- Takes 32 A from the top busbar to a spring wire terminal; 50,000 a year. Datum: y back from the adapter's front, z up from its bottom.
- Bar: front face at y 34.15, top edge z 166. Touch it 5.5 below that edge, through a window 8.6 × 17 in a floor whose inner face is y 32. The bar arrives from below as the adapter goes down.
- A leaf spring behind the contact gives 42 to 45 N. The contact must yield by 1 mm, while the clamped wire moves about half as far at most.
- Housing lane: 9 wide. Ledges at z 179 to 182.2, 6.9 apart, stand up from the floor to y 27.
- Terminal: wire up to 6 mm² is pressed up against an underside at z 185.5, from y 20 back. The spring's window, 5.0 wide, stands at y 21 to 22. The wire must hold 80 N.
- Low loss from bar to wire.

Every joint adds resistance, so contact, lead and terminal are one copper strip, 6.5 × 1.5 mm: 32 / 9.75 = 3.3 A/mm². It is stamped, formed, tumbled and tinned, with bend radii of 1.5 mm, and 4 mm at the crown.

- **Contact:** the strip bulges through the window on 30° ramps, with its crown 1 mm beyond the bar's face. The bar slides up the ramp and pushes the crown back against the leaf.
- **Pivot:** ears 8.6 mm wide rest on top of the housing's ledges, and lugs lie below them. The strip rocks there, 21.7 mm above the contact. The window is only about 10.5 mm from the pivot, so the wire moves 10.5 / 21.7 = 0.5 mm.
- **Tongue:** 4.6 mm wide to pass through the spring's window. At the grooves it still has 4.6 × 1.5 - 2.4 × 0.15 = 6.5 mm², more than the wire.
- **Grip:** three coined grooves, 0.15 mm deep, bite the wire from above. Whether they hold 80 N needs a pull test.
- **Tip:** turned up 30° to lead strands under the tongue.

The part in CadQuery (millimetres):

```python
"""Conductor L1."""

from math import cos, radians, sin
import cadquery as cq

LENGTH = 200
WALL = 2
PLAY = 0.2
SNUG = 0.1
BACK = 34
FLOOR = BACK - WALL
BAR_TOP = 166
BAR_FACE = BACK + 0.15
CONTACT_DROP = 5.5
CHAMBER_Z = 182.2
STRAP_W, STRAP_T, STRAP_R, CROWN_R, RAMP, LIFT, TAIL = 6.5, 1.5, 1.5, 4, 30, 1, 3
TERMINAL_Z, HEEL, TIP_L, CROWN_Y = 185.5, 19.6, 1.5, BAR_FACE + LIFT
TONGUE_W, TONGUE_END, EAR_W, EAR_Y, EDGE_R = 4.6, 24.3, 8.6, 25.5, 0.8
TEETH_Y, TEETH_W, TOOTH_L, TOOTH_DEPTH = (22.2, 23.2, 24.2), 2.4, 0.5, 0.15
LEDGE_Y, LEDGE_Z, LUG_L, LUG_R = 27, 179, 3, 0.4
SIDES = (-1, 1)


def bent_strip(start, heading, legs, thickness, width):
    """A strip bent in the y-z plane. legs: (flat length, bend angle, inside radius) along its middle."""
    y, z = start
    stations = [(y, z, heading)]
    for flat, angle, radius in legs:
        y += flat * cos(radians(heading))
        z += flat * sin(radians(heading))
        stations.append((y, z, heading))
        if angle:
            # Two half bends give the arc's middle and its end
            chord = (2 * radius + thickness) * sin(radians(abs(angle) / 4))
            for _ in range(2):
                y += chord * cos(radians(heading + angle / 4))
                z += chord * sin(radians(heading + angle / 4))
                heading += angle / 2
                stations.append((y, z, heading))

    def side(offset):
        return [(y - offset * sin(radians(h)), z + offset * cos(radians(h))) for y, z, h in stations]

    left, right = side(thickness / 2), side(-thickness / 2)[::-1]
    profile = cq.Workplane("YZ").workplane(offset=-width / 2).moveTo(*left[0])
    for points in (left, right):
        if points is right:
            profile = profile.lineTo(*points[0])
        for i in range(1, len(points) - 1, 3):
            profile = profile.lineTo(*points[i]).threePointArc(points[i + 1], points[i + 2])
        profile = profile.lineTo(*points[-1])
    return profile.close().extrude(width)


def conductor_path(top):
    """From the turned-up tip that leads the wire in, back to the floor, down the lane, and out over the contact's crown."""
    radii, ramp = STRAP_R + CROWN_R + STRAP_T, radians(RAMP)
    slope = (CROWN_Y - FLOOR - radii * (1 - cos(ramp))) / sin(ramp)
    run = TERMINAL_Z - STRAP_R - (top - CONTACT_DROP) - radii * sin(ramp) - slope * cos(ramp)
    legs = [
        (TIP_L, RAMP, STRAP_R),
        (FLOOR - STRAP_T - STRAP_R - HEEL, -90, STRAP_R),
        (run, RAMP, STRAP_R),
        (slope, -2 * RAMP, CROWN_R),
        (slope, RAMP, STRAP_R),
        (TAIL, 0, 0),
    ]
    middle_r = STRAP_R + STRAP_T / 2
    y = HEEL - TIP_L * cos(ramp) - middle_r * sin(ramp)
    z = TERMINAL_Z + STRAP_T / 2 + TIP_L * sin(ramp) + middle_r * (1 - cos(ramp))
    return (y, z), -RAMP, legs


NECK = (LEDGE_Z - PLAY, CHAMBER_Z + SNUG)  # between a conductor's lugs and its ears


def make_conductor(top):
    tongue = [
        (TONGUE_W / 2, 0),
        (TONGUE_W / 2, TONGUE_END),
        (EAR_W - TONGUE_W / 2, 2 * EAR_Y - TONGUE_END),
        (EAR_W - TONGUE_W / 2, 0),
    ]
    conductor = bent_strip(*conductor_path(top), STRAP_T, EAR_W)

    # Ears and lugs stay wide and straddle the base's ledges
    for s in SIDES:
        for low, high in (NECK, (0, NECK[0] - LUG_L)):
            notch = (
                cq.Workplane("XZ", origin=(s * (STRAP_W / 2 + EAR_W) / 2, LEDGE_Y, (low + high) / 2))
                .rect(EAR_W - STRAP_W / 2, high - low)
                .extrude(LEDGE_Y - CROWN_Y - 1)
                .edges("|Y")
                .fillet(LUG_R)
            )
            conductor = conductor.cut(notch)

    # The tongue passes through the cage spring's window; coined grooves under it grip the wire
    for s in SIDES:
        flank = (
            cq.Workplane("XY", origin=(0, 0, TERMINAL_Z))
            .polyline([(s * x, y) for x, y in tongue])
            .close()
            .extrude(LENGTH - TERMINAL_Z)
            .edges("|Z")
            .fillet(EDGE_R)
        )
        conductor = conductor.cut(flank)
    teeth = (
        cq.Workplane("XY", origin=(0, 0, TERMINAL_Z))
        .pushPoints([(0, y) for y in TEETH_Y])
        .rect(TEETH_W, TOOTH_L)
        .extrude(TOOTH_DEPTH)
    )
    return conductor.cut(teeth)


result = make_conductor(BAR_TOP)
```
